All distances run back from the motor's mounting face.
- Carries the rotor and encoder of a servo motor and drives the customer's machine.
- Output end: 14 h6, tip at -30 mm, with an open keyway 5 N9 wide and 3 mm deep for a 20 mm key.
- Front bearing: 15 mm bore, from 2 to 13 mm; it locates the shaft both ways.
- Rear bearing: 12 mm bore, from 83 to 91 mm, pushed forward by a spring.
- Glued on between 19.5 and 79.5 mm, with 0.06 mm of play: two rings and two rotor cores with 14 mm bores. The cores begin at 22.5 mm; a tab in each, 2.9 mm wide, comes to 6.3 mm from the axis.
- Encoder hub: 8 mm bore, must stop at 97.5 mm exactly; its M3 set screw is at 101.2 mm, 90 degrees from the keyway. A circuit board lies at 107.9 mm.
- Loads: 245 N across at -25 mm, 74 N inward, 3.82 N m, 4500 rpm.

The seats step down toward the rear from one 19 mm collar, so rings, cores, bearing and hub all go on from that end, and the front bearing from the other. I turn C45 bar, mill the keyway, tab groove and flat, and grind the seats between centres, which keeps them true to each other.

The collar stops the front bearing at 13 mm, and a groove 1.1 mm wide takes a circlip on its other side. The rear bearing stops on a shoulder at 83 mm. An 11 mm neck ends at 97.5 mm and gives the hub its stop, beside the ground 8 mm stub. The flat on the stub keeps the set screw's burr off the fit.

Reliefs, 1.3 mm wide and 0.2 mm deep, let the wheel run out at the shoulders. The one behind the collar is the most stressed section in bending. The rear bearing carries 100 N, so the stress there is 100 × 67.5/247 = 27 MPa, low for C45.

The part in build123d (millimetres):

```python
"""Shaft."""

import math
from build123d import *

LEAD_IN = 0.3
FRONT_BEARING, FRONT_BEARING_AT = (15, 35, 11, 21.4, 6), 2  # 6202, locating
REAR_BEARING, REAR_BEARING_AT = (12, 28, 8, 17.1, 4.8), 83  # 6001, sliding
BEARING_FIT = 0.005
FRONT_BEARING_END = FRONT_BEARING_AT + FRONT_BEARING[2]
CLIP_GROOVE_D = 14.3
CLIP_GROOVE_W = 1.1
STACK_AT = 22.5
SHAFT_OUT, SHAFT_D, SHOULDER_AT, SHOULDER_L, TIP_CHAMFER = 30, 14, -3, 1, 0.5  # 14 h6
KEY_W = 5
KEY_DEPTH = 3
KEY_L = 22.5
CENTRE_D, CENTRE_PILOT, CENTRE_DEPTH = 3, 1.5, 3.5
COLLAR_D, CORE_BORE, GLUE_PLAY, NECK_D, STUB_D, STUB_PLAY = 19, 14, 0.06, 11, 8, 0.01  # the rotor is bonded on; the stub is ground
CORE_KEY_W = 3
CORE_KEY_FLOOR = 6.2
RELIEF_W, RELIEF_DEPTH = 1.3, 0.2
HUB_AT, SHAFT_END, FLAT_DEPTH, FLAT_L = 97.5, 106, 0.5, 4  # the hub stops on the stub's shoulder
BALANCE_T = 3
SET_SCREW_AT = 101.2


def tan(angle):
    return math.tan(math.radians(angle))


def half_section(points):
    """A sketch of (radius, z) corners, to revolve about z."""
    with BuildSketch(Plane.XZ) as section:
        Polygon(*points, align=None)
    return section.sketch


def shaft_profile(stock=0):
    """(radius, z) from the output end to the encoder end, without its grooves; stock is left on the ground seats."""
    tip, journal, seat = SHAFT_D / 2 + stock, (FRONT_BEARING[0] + BEARING_FIT) / 2 + stock, (CORE_BORE - GLUE_PLAY) / 2 + stock
    rear, stub, collar_end = (REAR_BEARING[0] + BEARING_FIT) / 2 + stock, (STUB_D - STUB_PLAY) / 2 + stock, STACK_AT - BALANCE_T
    rear_end = REAR_BEARING_AT + REAR_BEARING[2]
    return [(SHAFT_D / 2 - TIP_CHAMFER, -SHAFT_OUT), (tip, TIP_CHAMFER + stock - SHAFT_OUT), (tip, SHOULDER_AT - SHOULDER_L + 2 * stock), (journal, SHOULDER_AT + 2 * stock),
            (journal, FRONT_BEARING_END), (COLLAR_D / 2, FRONT_BEARING_END), (COLLAR_D / 2, collar_end), (seat, collar_end),
            (seat, REAR_BEARING_AT - 1 - 5 * stock), (CORE_BORE / 2 - 0.2, REAR_BEARING_AT), (rear, REAR_BEARING_AT), (rear, rear_end + 0.5 - 2 * stock),
            (NECK_D / 2, rear_end + 1.5), (NECK_D / 2, HUB_AT), (stub, HUB_AT), (stub, SHAFT_END - LEAD_IN - stock), (stub - LEAD_IN - stock, SHAFT_END)]


SHAFT_GROOVES = [(CLIP_GROOVE_D, FRONT_BEARING_AT - CLIP_GROOVE_W, FRONT_BEARING_AT),
                 (FRONT_BEARING[0] - 2 * RELIEF_DEPTH, FRONT_BEARING_END - RELIEF_W, FRONT_BEARING_END),
                 (CORE_BORE - 2 * RELIEF_DEPTH, STACK_AT - BALANCE_T, STACK_AT - BALANCE_T + RELIEF_W),
                 (REAR_BEARING[0] - 2 * RELIEF_DEPTH, REAR_BEARING_AT, REAR_BEARING_AT + RELIEF_W),
                 (STUB_D - 2 * RELIEF_DEPTH, HUB_AT, HUB_AT + RELIEF_W)]


def centre_hole(end, way):
    """A 60 degree centre with its pilot, as (radius, z) from the axis out."""
    cone = (CENTRE_D - CENTRE_PILOT) / 2 / tan(30)
    return [(0, end + way * (CENTRE_DEPTH + CENTRE_PILOT / 2 * tan(20))), (CENTRE_PILOT / 2, end + way * CENTRE_DEPTH), (CENTRE_PILOT / 2, end + way * cone), (CENTRE_D / 2, end)]


with BuildPart() as shaft:
    revolve(half_section([*centre_hole(-SHAFT_OUT, 1), *shaft_profile(), *centre_hole(SHAFT_END, -1)[::-1]]), Axis.Z)
    for floor, start, end in SHAFT_GROOVES:
        revolve(half_section([(floor / 2, start), (COLLAR_D, start), (COLLAR_D, end), (floor / 2, end)]), Axis.Z, mode=Mode.SUBTRACT)
    with BuildSketch(Plane.XZ.offset(KEY_DEPTH - SHAFT_D / 2)):
        with Locations((0, -SHAFT_OUT)):
            SlotOverall(2 * KEY_L, KEY_W, rotation=90)
    extrude(amount=-KEY_DEPTH, mode=Mode.SUBTRACT)
    with BuildSketch(Plane.XZ.offset(-CORE_KEY_FLOOR)):  # for the cores' tabs, open to the rear
        with Locations((0, REAR_BEARING_AT)):
            SlotCenterToCenter(2 * (REAR_BEARING_AT - STACK_AT), CORE_KEY_W, rotation=90)
    extrude(amount=-KEY_DEPTH, mode=Mode.SUBTRACT)
    with Locations((STUB_D / 2, 0, SET_SCREW_AT)):
        Box(2 * FLAT_DEPTH, STUB_D, FLAT_L, mode=Mode.SUBTRACT)  # the flat for the hub's set screw

result = shaft.part
```
